In a five-speed box that sets the distance between planted seedlings, this pinion gives the widest step. It meshes with a 53-tooth wheel, module 3, 20 degrees, 9 mm wide, at 127.5 mm centres. It runs on a 32 mm hardened shaft in a row of pinions at 14 mm pitch. A 6 mm cross pin, 40 mm long, slides along a slot in the shaft: in this pinion's middle plane it must be driven by the pinion, and turn the shaft, with up to 45 N m, and between neighbours it must turn free. The box is packed with fluid grease. 200 are needed yearly.

The centres fix the teeth: 2 x 127.5 / 3 - 53 = 32. At 45 N m the tooth force is 45 / 0.048 = 940 N, light for a 9 mm face, so the pin's contact decides the material. Each end of the pin is pushed with about 1.25 kN on a line 4 mm long. That calls for case-hardened 16MnCr5.

The bore has a land 6.5 mm wide in the middle, ground to run on the shaft with 0.05 mm of play. Two broached pockets, 8 mm wide and 41 mm across, let the pin in. On both sides the bore opens to 43 mm, so that the pin can turn there. Between two lands are 14 - 6.5 = 7.5 mm, which frees the 6 mm pin before it enters the next pinion.

The 52 mm hub is 13.92 mm long, 0.08 less than the pitch, so that the row doesn't bind.

The part in build123d (millimetres):

```python
"""Spacing pinion 32."""

import math
from functools import cache, wraps
from build123d import *

def polar(r, degrees):
    return r * math.cos(math.radians(degrees)), r * math.sin(math.radians(degrees))


FINAL_MODULE = 3
SLIP = 0.05
COLLAR_D = 32
SPACING_PAIRS = [(22, 63), (24, 61), (26, 59), (29, 56), (32, 53)]
SPACING_W = 9
SPACING_PITCH = 14
SPACING_HUB = 52
KEY_POCKET = (41, 8)
KEY_LAND = 6.5
KEY_ROOM = 43
GEAR_STEEL = "case-hardening steel 16MnCr5"
FORE, AFT, LEFT, RIGHT, UP, DOWN = (Vector(v) for v in ((1, 0, 0), (-1, 0, 0), (0, 1, 0), (0, -1, 0), (0, 0, 1), (0, 0, -1)))
SIDES = (-1, 1)  # right, left
pieces = {}


def listed(shape, name, **entry):
    """Enters a piece in the parts list."""
    shape.label = name
    pieces[name] = entry
    return shape


def piece(**entry):
    def enter(make):
        key = make.__name__.removeprefix("make_")
        folder = {} if "bought" in entry else {"folder": key}
        return cache(wraps(make)(lambda: listed(make(), key.replace("_", " ").capitalize(), **folder, **entry)))
    return enter


def made(material, finish, **more):
    return piece(material=material, finish=finish, **more)


def outline(points, r=0, plane=Plane.XY):
    """A face through the points, its corners rounded to r or to a point's own third number."""
    with BuildSketch() as sketch:
        Polygon(*[p[:2] for p in points], align=None)
        for radius in {p[2] if len(p) > 2 else r for p in points} - {0}:
            spots = [Vector(p[:2]) for p in points if (p[2] if len(p) > 2 else r) == radius]
            fillet([v for v in sketch.vertices() if any((Vector(v) - s).length < 1e-4 for s in spots)], radius)
    face = sketch.face()
    return plane * (face if face.normal_at().Z > 0 else -face)


def spun(profile):
    """Revolves a half section of (r, z) points about z."""
    with BuildPart() as part:
        revolve(outline(profile, plane=Plane.XZ), Axis.Z)
    return part.part


def turned(outside, bore=(), start=0, lead=0.5):
    """A round piece along z from its steps (diameter, end); both ends have lead-in chamfers."""
    def run(steps, sign):
        points, z = [], start
        for d, end in steps:
            points, z = points + [(d / 2, z), (d / 2, end)], end
        (r0, z0), (r1, z1) = points[0], points[-1]
        return [(r0 + sign * lead, z0), (r0, z0 + lead), *points[1:-1], (r1, z1 - lead), (r1 + sign * lead, z1)] if lead else points
    return spun(run(outside, -1) + (run(bore, 1)[::-1] if bore else [(0, outside[-1][1]), (0, start)]))


def half_tooth(module, teeth, r, backlash):
    """Half the angle that an involute tooth of 20 degrees spans at radius r."""
    base, involute = module * teeth / 2 * math.cos(math.radians(20)), lambda a: math.tan(a) - a
    return (math.pi / 2 - backlash / module) / teeth + involute(math.radians(20)) - involute(math.acos(min(base / r, 1)))


BACKLASH = 0.12


def toothed(module, teeth):
    """A spur gear's section, with a tooth on +x."""
    pitch = module * teeth / 2
    root, tip = pitch - 1.25 * module, pitch + module
    foot = max(root, pitch * math.cos(math.radians(20)))
    edges = []
    for k in range(teeth):
        at = lambda r, s, n=k: Vector(*polar(r, math.degrees(n * math.tau / teeth + s * half_tooth(module, teeth, r, BACKLASH))))
        for s in SIDES:
            edges.append(Edge.make_three_point_arc(at(foot, s), at((foot + tip) / 2, s), at(tip, s)))
            if foot > root:
                edges.append(Edge.make_line(at(root, s), at(foot, s)))
        edges += [Edge.make_line(at(tip, -1), at(tip, 1)), Edge.make_line(at(root, 1), at(root, -1, k + 1))]
    return Face(Wire(edges))


def gear(module, teeth, width, outside, bore=(), start=0):
    """Teeth from z = 0 to width, cut in a turned blank."""
    with BuildPart() as part:
        add(turned(outside, bore, start))
        extrude(Face(Wire.make_circle(module * (teeth / 2 + 2))) - toothed(module, teeth), width, dir=UP, mode=Mode.SUBTRACT)
    part.part.gearing = module, teeth, width, turned(outside, bore, start)
    return part.part


def spacing_gear(teeth, length, bore=()):
    hub = (length - SPACING_W) / 2
    return gear(FINAL_MODULE, teeth, SPACING_W, [(SPACING_HUB, 0), (FINAL_MODULE * (teeth + 2), SPACING_W), (SPACING_HUB, SPACING_W + hub)], bore, -hub)


def spacing_pinion(pair):
    """It runs free on its land, which has two pockets for the draw key."""
    length = SPACING_PITCH - 0.08
    blank = spacing_gear(SPACING_PAIRS[pair][0], length, [(KEY_ROOM, (SPACING_W - KEY_LAND) / 2), (COLLAR_D + SLIP, (SPACING_W + KEY_LAND) / 2), (KEY_ROOM, (SPACING_W + length) / 2)])
    with BuildPart() as pinion:
        add(blank)
        Box(*KEY_POCKET, 2 * SPACING_PITCH, mode=Mode.SUBTRACT)
    pinion.part.gearing = blank.gearing
    return pinion.part


@made(GEAR_STEEL, "steel")
def make_spacing_pinion_32():
    return spacing_pinion(4)


result = make_spacing_pinion_32()
```
